Fixed to the upper end of a door hinge's pin, this part covers the knuckle, keeps the pin from dropping through, and gives the fitter something to grip when drawing it. The knuckle below it, 15 mm across with a 10 mm bore, turns with the door while pin and cap stand still, and the pin can shift sideways by up to about 0.2 mm. From the knuckle's top face, the pin's knurled 6.1 mm spigot reaches 2 mm up and begins 4.6 mm down, a plastic liner starts 4.5 mm down, and 10 mm is free above for the cap, with the way beyond open for the 100 mm that the pin travels when drawn; the cap is seen indoors beside satin silver-coloured handles, and 200,000 are needed a year.

A press fit on the spigot needs length, and only 2 mm of it stands above the knuckle. So the cap has a stem that goes 4 mm down into the bore, which makes the socket 6 mm deep and still leaves 0.5 mm to the liner. The socket is 6.0 mm wide, 0.1 mm under the spigot.

The stem must not rub when the door pulls the pin aside. At 9.2 mm it has 0.4 mm of room all round, against 0.2 mm of shift, and its wall is still 1.6 mm.

Above the knuckle, a 15 mm head with 0.4 mm rounded rims continues the knuckle's line. It rests on a 13.5 mm collar, 0.5 mm high, which leaves a slot for a blade or fingernail. The floor over the spigot is 2.3 mm thick.

All this is round and open from one side, so it is cold headed from C10C, tumbled and plated in satin nickel.

The part in CadQuery (millimetres):

```python
"""Top cap."""

import cadquery as cq

SHEET = 2.5
KNUCKLE_D = 15
BORE = KNUCKLE_D - 2 * SHEET  # plain, as sized in the die
SPIGOT_D = 6.1  # knurled
CAP_H = 3.8
CAP_EDGE_R = 0.4
COLLAR_D = 13.5
COLLAR_H = 0.5
STEM_L = 4
TOP_STEM_D = BORE - 0.8  # the knuckle turns clear of it when the door pulls the pin to one side of the liner
SOCKET_D = SPIGOT_D - 0.1
CAP_FLOOR = 2.3
LEAD_L, LEAD_DEPTH = 0.6, 0.15  # lead-in on the stem
CAP_RISE = CAP_H + COLLAR_H
STEM_END = CAP_RISE + STEM_L


def headed_cap(stem_d):
    """The cap without its socket, upside down: the outer face lies on z = 0, the stem points up."""
    stem = (
        cq.Workplane("XZ")
        .polyline([
            (0, CAP_RISE),
            (stem_d / 2, CAP_RISE),
            (stem_d / 2, STEM_END - LEAD_L),
            (stem_d / 2 - LEAD_DEPTH, STEM_END),
            (0, STEM_END),
        ])
        .close()
        .revolve(360, (0, 0), (0, 1))
    )
    return (
        cq.Workplane("XY")
        .circle(KNUCKLE_D / 2)
        .extrude(CAP_H)
        .edges("%CIRCLE")
        .fillet(CAP_EDGE_R)
        .faces(">Z")
        .workplane(origin=(0, 0, CAP_H))
        .circle(COLLAR_D / 2)
        .extrude(COLLAR_H)
        .union(stem)
    )


result = (
    headed_cap(TOP_STEM_D)
    .faces(">Z")
    .workplane(origin=(0, 0, STEM_END))
    .hole(SOCKET_D, STEM_END - CAP_FLOOR)
)
```
